At the foot of a lift column, a bearing housing sits inside a tube and lets the tool below turn endlessly. This part shuts the housing's top and carries an electrical slip-ring collector.

Heights are from the housing's top face:
- Housing: 90 mm bore; four holes for countersunk M4 screws through its wall, 7 mm down, at 90° to each other.
- Surrounding tube: 102 mm bore.
- A turning bearing nut, 70 mm across, reaches up to 6.75 mm below the face. The shaft ends 3 mm below it.
- Collector: 86 mm across, with four M4 threads in its flat underside at ±22 mm. Its 44 mm rotor disc hangs 7 mm below that side and must turn freely.
- The collector's cable is pulled steadily upward by a spring reel.
- 40 a year.

There is no room for screws from above, because the collector covers the lid. So the lid has a skirt that drops into the housing and is held from the side.

The skirt is 89.9 mm across and 14 mm long, with four M4 threads at half its depth, in line with the housing's holes. It overlaps the turning nut in height, so its bore is 76 mm, 3 mm clear of the nut all round. The wall left is 7 mm, which gives the screws over one and a half diameters of thread. They take the cable's upward pull in shear.

The top is 6 mm thick and 100 mm across, so it rests on the housing's rim and clears the tube. A 48 mm hole passes the rotor disc with 2 mm to spare all round. The collector's screws come from below, countersunk so that nothing hangs over the nut.

It is all round work, turned from S235 hollow bar and then drilled and tapped.

CAD program (build123d, mm):

```python
"""Housing lid."""

from functools import cache
from math import cos, radians, sin
from build123d import *

INNER = (114, 6)
GUIDE_SCREWS = (45, 135, 225, 315)
SLEW_BEARING = (55, 90, 23)  # 32011
LID_T = 6
LID_SKIRT = (76, 14)
LID_HOLE = 48
LID_PLAY = 0.1
COLLECTOR_SCREW = 22
CLEAR = {3: 3.4, 4: 4.5, 5: 5.5, 6: 6.6, 8: 9, 10: 11, 12: 13.5}
LEAD_IN = 0.5  # chamfer at the skirt's bore and at the top of the lid's hole
SUNK_HEAD = 2.24  # ISO 10642 head over thread diameter
Z = Vector(0, 0, 1)
BASE = (Align.CENTER, Align.CENTER, Align.MIN)
CUT = Mode.SUBTRACT
BOTH = (-1, 1)


def at(point=(0, 0, 0), up=Z, along=None):
    return Plane(origin=point, x_dir=along, z_dir=up).location


def polar(r, angle):
    return Vector(r * cos(radians(angle)), r * sin(radians(angle)))


def square(x, y=None):
    return [(i * x, j * (y or x)) for i in BOTH for j in BOTH]


def rod(d, start, way, length, mode=Mode.ADD):
    with Locations(at(start, way)):
        Cylinder(d / 2, length, align=BASE, mode=mode)


def hole(d, start, way, depth):
    rod(d, start, way, depth, CUT)


def countersunk(d, start, way, depth, sink=0):
    hole(CLEAR[d], start, way, depth)
    rim = SUNK_HEAD * d / 2 + sink
    with Locations(at(start, way)):
        Cone(rim, CLEAR[d] / 2, rim - CLEAR[d] / 2, align=BASE, mode=CUT)


def outline(*points, mode=Mode.ADD):
    """A polygon, whichever way round its corners are listed."""
    points = [Vector(p) for p in points]
    turn = sum(a.cross(b).Z for a, b in zip(points, points[1:] + points[:1]))
    Polygon(*(points if turn > 0 else points[::-1]), align=None, mode=mode)


def turned(*profile, axis=Plane.XY, mode=Mode.ADD):
    """Revolves corners (diameter, z) or (diameter, z, chamfer) about the plane's normal."""
    corners, points = [Vector(p[0] / 2, p[1]) for p in profile], []
    for k, corner in enumerate(corners):
        sides = (corners[k - 1], corners[(k + 1) % len(corners)]) if len(profile[k]) > 2 else ()
        points += [corner + (side - corner).normalized() * profile[k][2] for side in sides] or [corner]
    with BuildSketch(Plane(axis.origin, axis.x_dir, -axis.y_dir)) as section:
        outline(*points)
    revolve(section.sketch, Axis(axis.origin, axis.z_dir), mode=mode)


def radial(d, z, turn=0):
    """The four side screws' places round a diameter, each with the way in."""
    return [(polar(d / 2, a - turn) + Z * z, polar(-1, a - turn)) for a in GUIDE_SCREWS]


def bore_of(tube):
    return tube[0] - 2 * tube[1]


@cache
def make_housing_lid():
    """Shuts the housing over the locknut, and carries the collector and the reel's pull."""
    (bore, length), skirt, d = LID_SKIRT, SLEW_BEARING[1] - LID_PLAY, bore_of(INNER) - 2
    with BuildPart() as lid:
        turned((bore, -length, LEAD_IN), (skirt, -length, 0.8), (skirt, 0), (d, 0), (d, LID_T, 1), (LID_HOLE, LID_T, LEAD_IN), (LID_HOLE, 0), (bore, 0))
        for start, way in radial(skirt, -length / 2):
            hole(4, start, way, 10)
        for point in square(COLLECTOR_SCREW):
            countersunk(4, point, Z, LID_T)
    return lid.part


result = make_housing_lid()
```
